The last shaft of a robot servo, 3,000 a year, takes 11.8 N m from a pinion of 10 teeth, module 1, profile shift +0.4, at 21 mm centres, and turns it 3.2 times slower. With z along the axis from the case's mounting plane, in mm, the pinion's teeth span z 6.5 to 15; bearings of 10 bore sit at z −7.5 to −2.5 and 20 to 28; and an aluminium output disc with a 22-tooth, module 0.4 splined bore engages up to z = 38.7, is held by an M4 screw and may bring 590 N of side load at z = 43.5. A fixed lug, 32° wide, from radius 10.1 outward and up to z = 5.9, must stop the shaft 155° either side of mid travel, while a sensor clip, squeezed to 6.2 wide and 6.2 long, enters the rear end 5 deep, in one orientation only, with 0.2 of float each way along its length.

Gear, shaft, stop and sensor drive all have to keep one angular relation, so they are one piece of 16MnCr5: turned, hobbed, case-hardened, then ground where it fits.

The wheel has 32 teeth, 8 mm wide, with a shift of −0.4 to suit the pinion at 21 mm. The dog is cut from the solid behind the gear. It is 18° wide, so it meets the lug at 180 − 16 − 9 = 155°, and large blends lead it into the 12 mm collar.

The sensor pocket has 3 mm corners at one end and 1.6 at the other, so the clip goes in one way round. Pocket and dog are milled in one set-up, which ties the sensor's zero to the stop.

The weakest section is the 7.6 mm neck, where the hob runs out, round the 4 mm thread. The torque makes about 150 MPa of shear there. The side load, 15.3 mm away, adds about 230 MPa of bending if the disc's hub gives no help. Together they come to about 340 MPa, before any notch effect, which calls for a strong steel.

The part in FreeCAD (millimetres):

```python
"""Output gear."""

import math

import FreeCAD as App
import Part
from FreeCAD import Vector


def polar(length, angle):
    """The point at that length and angle from the origin."""
    return Vector(length * math.cos(math.radians(angle)), length * math.sin(math.radians(angle)), 0)


def lean(height, angle):
    """How far a face with that draft leans over its height."""
    return height * math.tan(math.radians(angle))


LEAD_IN = 0.3  # chamfer at the ends of the bearing journals
M4 = (4, 0.7)
DRILL_POINT = 140
STAGES = {1: (0.5, 10, 55, 0.4), 2: (0.5, 15, 55, 0.3), 3: (0.7, 11, 39, 0.35), 4: (1, 10, 32, 0.4)}
PRESSURE_ANGLE = 20
BACKLASH = 0.03  # taken off each tooth
SHIM_T, END_PLAY = 0.3, 0.15
FIRST_Z = -1.8
FIRST_L = 7.8
THIRD_Z = FIRST_Z + FIRST_L + END_PLAY + SHIM_T
THIRD_L = 13.1
THIRD_TOP = THIRD_Z + THIRD_L
BOSS_Z = THIRD_TOP + SHIM_T + END_PLAY  # the front bearing begins here
BEARING_BORE = 10
FRONT_BEARING_W = 8
FRONT_BEARING_Z = BOSS_Z
REAR_BEARING_W = 5
REAR_BEARING_Z = -7.5
REAR_SHOULDER, HUB_Z = REAR_BEARING_Z + REAR_BEARING_W, FRONT_BEARING_Z + FRONT_BEARING_W
OUTPUT_GEAR_Z, OUTPUT_FACE, COLLAR_D, COLLAR_FILLET = 6.5, 8, 12, 1
OUTPUT_GEAR_TOP = OUTPUT_GEAR_Z + OUTPUT_FACE
SPLINE_MODULE, SPLINE_TEETH, SPLINE_Z, SHAFT_END, SHAFT_CHAMFER = 0.4, 22, 33.2, 39.2, 0.5
RELIEF_D, RELIEF_W = 9.6, 0.9  # run-out for the grinding wheel
NECK_D, NECK_Z = 7.6, HUB_Z + 0.2  # run-out for the hob
REAR_RELIEF, FRONT_RELIEF = REAR_SHOULDER - RELIEF_W, FRONT_BEARING_Z
SHAFT_THREAD_L, SHAFT_HOLE_L = 10, 12.5
DOG_Z, DOG_REACH, DOG_ANGLE, DOG_BLEND, DOG_FILLET = 2, 13.8, 9, 5.2, 0.5  # the angle is half the dog's
COUPLING_W = 6.2
COUPLING_ROUND = 3
COUPLING_CORNER = 1.6
COUPLING_FLOAT = 0.2
POCKET_MOUTH, POCKET_DEPTH = 7.4, 5  # the clip stands out of it, so that the potentiometer's bush keeps it in


def tip_d(module, teeth, shift):
    return module * (teeth + 2 + 2 * shift)


def root_d(module, teeth, shift):
    return module * (teeth - 2.5 + 2 * shift)


def wheel_of(stage):
    module, _, teeth, shift = STAGES[stage]
    return module, teeth, -shift


SPLINE = (SPLINE_MODULE, SPLINE_TEETH, 0)


def arc(a, b, c):
    return Part.Arc(a, b, c).toShape()


def line(a, b):
    return Part.LineSegment(a, b).toShape()


def toothed(module, teeth, shift, tip=None):
    """Involute teeth, the first on +X; tip is a diameter."""
    alpha = math.radians(PRESSURE_ANGLE)
    base = module * teeth / 2 * math.cos(alpha)
    outer, inner = (tip or tip_d(module, teeth, shift)) / 2, root_d(module, teeth, shift) / 2
    at_pitch = (math.pi / 2 + 2 * shift * math.tan(alpha) - BACKLASH / module) / teeth
    start = max(base, inner)

    def half(radius):
        roll = math.acos(min(base / radius, 1))
        return math.degrees(at_pitch + math.tan(alpha) - alpha - math.tan(roll) + roll)

    def spot(radius, middle, side):
        return polar(radius, middle + side * half(radius))

    edges, step = [], 360 / teeth
    for middle in (k * step for k in range(teeth)):
        if start > inner:
            edges.append(line(spot(inner, middle, -1), spot(start, middle, -1)))
        edges.append(arc(*(spot(r, middle, -1) for r in (start, (start + outer) / 2, outer))))
        edges.append(arc(*(spot(outer, middle, side) for side in (-1, 0, 1))))
        edges.append(arc(*(spot(r, middle, 1) for r in (outer, (start + outer) / 2, start))))
        if start > inner:
            edges.append(line(spot(start, middle, 1), spot(inner, middle, 1)))
        edges.append(arc(spot(inner, middle, 1), polar(inner, middle + step / 2), spot(inner, middle + step, -1)))
    return Part.Face(Part.Wire(edges))


def raised(face, z, height):
    """The face, drawn at the origin, extruded upward from z."""
    return face.translated(Vector(0, 0, z)).extrude(Vector(0, 0, height))


def turned(*outline):
    """A solid of revolution about Z through points (diameter, z)."""
    corners = [Vector(d / 2, 0, z) for d, z in outline]
    face = Part.Face(Part.makePolygon(corners + corners[:1]))
    return face.revolve(Vector(0, 0, 0), Vector(0, 0, 1), 360)


def tapped(d, pitch, mouth, thread, depth):
    """A blind tapped hole, downward: the thread at its major diameter, then the tap drill with its point."""
    drill = d - pitch
    point = lean(drill / 2, 90 - DRILL_POINT / 2)
    return turned((0, mouth), (d, mouth), (d, mouth - thread), (drill, mouth - thread),
                  (drill, mouth - depth), (0, mouth - depth - point))


def level_edges(shape, z, radius):
    """The edges that lie flat at that height, within that radius."""
    return [e for e in shape.Edges
            if abs(e.BoundBox.ZMin - z) < 0.01 and abs(e.BoundBox.ZMax - z) < 0.01
            and all(math.hypot(v.X, v.Y) < radius for v in e.Vertexes)]


def shaft_outlines():
    """The output shaft from each end, up to the dog and to the gear, as (diameter, z)."""
    journal, spline = BEARING_BORE, tip_d(*SPLINE)
    rear = [(0, REAR_BEARING_Z), (journal - 2 * LEAD_IN, REAR_BEARING_Z), (journal, REAR_BEARING_Z + LEAD_IN),
            (journal, REAR_RELIEF), (RELIEF_D, REAR_RELIEF), (RELIEF_D, REAR_SHOULDER),
            (COLLAR_D, REAR_SHOULDER), (COLLAR_D, DOG_Z), (0, DOG_Z)]
    front = [(0, SHAFT_END), (spline - 2 * SHAFT_CHAMFER, SHAFT_END), (spline, SHAFT_END - SHAFT_CHAMFER),
             (spline, SPLINE_Z), (NECK_D, SPLINE_Z), (NECK_D, NECK_Z), (spline, NECK_Z),
             (spline, HUB_Z), (journal, HUB_Z - LEAD_IN),
             (journal, FRONT_RELIEF + RELIEF_W), (RELIEF_D, FRONT_RELIEF + RELIEF_W), (RELIEF_D, FRONT_RELIEF),
             (COLLAR_D, FRONT_BEARING_Z), (COLLAR_D, OUTPUT_GEAR_TOP), (0, OUTPUT_GEAR_TOP)]
    return rear, front


def short_arc(centre, start, end):
    """The shorter arc about centre from start to end."""
    toward = (start + end) * 0.5 - centre
    return arc(start, centre + toward * ((start - centre).Length / toward.Length), end)


def dog_plan():
    """The collar and its dog, which points away from the lug at mid travel."""
    collar = COLLAR_D / 2
    blend_r, tip_r = collar + DOG_BLEND, DOG_REACH - DOG_FILLET  # where the centres of the roundings lie
    blend = DOG_ANGLE + math.degrees(math.asin(DOG_BLEND / blend_r))
    tip = DOG_ANGLE - math.degrees(math.asin(DOG_FILLET / tip_r))
    flank_start = math.sqrt(blend_r ** 2 - DOG_BLEND ** 2)
    flank_end = math.sqrt(tip_r ** 2 - DOG_FILLET ** 2)

    def at(radius, angle):
        return polar(radius, -90 + angle)

    edges = [
        arc(at(collar, blend), at(collar, 180), at(collar, -blend)),
        short_arc(at(blend_r, -blend), at(collar, -blend), at(flank_start, -DOG_ANGLE)),
        line(at(flank_start, -DOG_ANGLE), at(flank_end, -DOG_ANGLE)),
        short_arc(at(tip_r, -tip), at(flank_end, -DOG_ANGLE), at(DOG_REACH, -tip)),
        arc(at(DOG_REACH, -tip), at(DOG_REACH, 0), at(DOG_REACH, tip)),
        short_arc(at(tip_r, tip), at(DOG_REACH, tip), at(flank_end, DOG_ANGLE)),
        line(at(flank_end, DOG_ANGLE), at(flank_start, DOG_ANGLE)),
        short_arc(at(blend_r, blend), at(flank_start, DOG_ANGLE), at(collar, blend)),
    ]
    return Part.Face(Part.Wire(edges))


def coupling_pocket():
    """Two flats between a round end and a square one, which lies toward +Y."""
    width, length = COUPLING_W, COUPLING_W + 2 * COUPLING_FLOAT
    pocket = Part.makeBox(width, length, POCKET_DEPTH, Vector(-width / 2, -length / 2, REAR_BEARING_Z))
    for side, radius in ((-1, COUPLING_ROUND), (1, COUPLING_CORNER)):
        corners = [e for e in pocket.Edges
                   if e.BoundBox.ZLength > POCKET_DEPTH / 2 and abs(e.CenterOfMass.y - side * length / 2) < 0.01]
        pocket = pocket.makeFillet(radius, corners)
    return pocket


rear, front = shaft_outlines()

# the spline's gaps
spline_l = SHAFT_END - SPLINE_Z
gaps = Part.makeCylinder(COLLAR_D / 2, spline_l, Vector(0, 0, SPLINE_Z))
gaps = gaps.cut(raised(toothed(*SPLINE, tip=tip_d(*SPLINE) + 0.05), SPLINE_Z, spline_l))
front_shaft = turned(*front).cut(gaps)

gear = raised(toothed(*wheel_of(4)), OUTPUT_GEAR_Z, OUTPUT_FACE)
gear = gear.fuse(raised(dog_plan(), DOG_Z, OUTPUT_GEAR_Z - DOG_Z))
gear = gear.fuse(front_shaft)
gear = gear.makeFillet(DOG_FILLET, level_edges(gear, OUTPUT_GEAR_Z, DOG_REACH + 0.1))
gear = gear.makeFillet(COLLAR_FILLET, level_edges(gear, OUTPUT_GEAR_TOP, COLLAR_D / 2 + 0.1))
gear = gear.fuse(turned(*rear)).removeSplitter()

gear = gear.cut(tapped(*M4, SHAFT_END, SHAFT_THREAD_L, SHAFT_HOLE_L))
gear = gear.cut(coupling_pocket())
# lead-in for the coupling
gear = gear.cut(Part.makeCone(POCKET_MOUTH / 2, 0, POCKET_MOUTH / 2, Vector(0, 0, REAR_BEARING_Z)))

result = gear
Part.show(result)
```
